Under each of a quadcopter's four motors a bracket sits astride the arm, a 25 mm round aluminium tube. Your part is the lower half of that grip. Fitters take it off to change a motor, so it must come away downward with one hex key.

Datum is the tube's axis, directly under the rotor. The upper half is 16 mm long along the tube and 38 mm wide, and its flat underside stands 0.4 mm above the axis. In it are four M3 holes, tapped 8 mm deep, at ±4 mm along and ±15.7 mm across. The rotor pulls up with 46 N and twists the bracket with up to 2 N m about the vertical. A pin in the upper half sets its angle on the tube. Nothing limits you below. 800 a year.

The cap has to pinch the tube before the halves meet, so its top faces stop 0.4 mm below the axis and leave a gap of 0.8 mm. Thrust alone is only 46 / 4 = 12 N a screw; the grip comes from tightening.

The outline follows the upper half, 38 mm wide and 16 mm long. Under the tube the web is 2.5 mm thick. The ears are 10.6 mm deep, so an M3 x 16 cap screw reaches 4.6 mm into the tapped holes. Holes of 3.4 mm leave about 1.5 mm to the tube's seat and 1.6 mm to the outside. Where the ears meet the belly, a 3.5 mm radius ends just short of the screw heads.

The profile is the same all along, so it is milled in 6061 bar in one set-up, seat included. Then the piece is faced to length and drilled.

CAD program (build123d, mm):

```python
"""Mount cap."""

from build123d import *

M3_CLEAR = 3.4
SIDES = (1, -1)  # both ways from the middle, along the tube (x) and across it (y)
TUBE_D = 25
SADDLE_W, SADDLE_HALF, SPLIT = 16, 19, 0.4
CLAMP_SCREW_X = 4
CLAMP_SCREW_Y = 15.7
CAP_EAR, CAP_DEPTH, CAP_HEEL, CAP_R = 11, 15, 11, 3.5


def outline(corners):
    """A flat face through corners (x, y) or (x, y, radius)."""
    face = Face(Wire.make_polygon([c[:2] for c in corners]))
    for corner in corners:
        if len(corner) > 2:
            face = face.fillet_2d(corner[2], [face.vertices().sort_by_distance(corner[:2])[0]])
    return face if face.normal_at().Z > 0 else -face


def both_sides(half):
    """The corners of one half, and their mirror image about the y axis."""
    return [*half, *[(-x, *rest) for x, *rest in reversed(half) if x]]


CLAMP_POINTS = [(x * CLAMP_SCREW_X, y * CLAMP_SCREW_Y) for x in SIDES for y in SIDES]


def cap_profile():
    with BuildSketch() as profile:
        add(outline(both_sides([(SADDLE_HALF, -SPLIT), (SADDLE_HALF, -CAP_EAR), (CAP_HEEL, -CAP_EAR, CAP_R), (CAP_HEEL - CAP_DEPTH + CAP_EAR, -CAP_DEPTH, CAP_R)])))
        Circle(TUBE_D / 2, mode=Mode.SUBTRACT)
    return Plane.YZ * profile.face()


with BuildPart() as cap:
    extrude(cap_profile(), SADDLE_W / 2, both=True)
    with Locations(CLAMP_POINTS):
        Hole(M3_CLEAR / 2, CAP_DEPTH)

result = cap.part
```
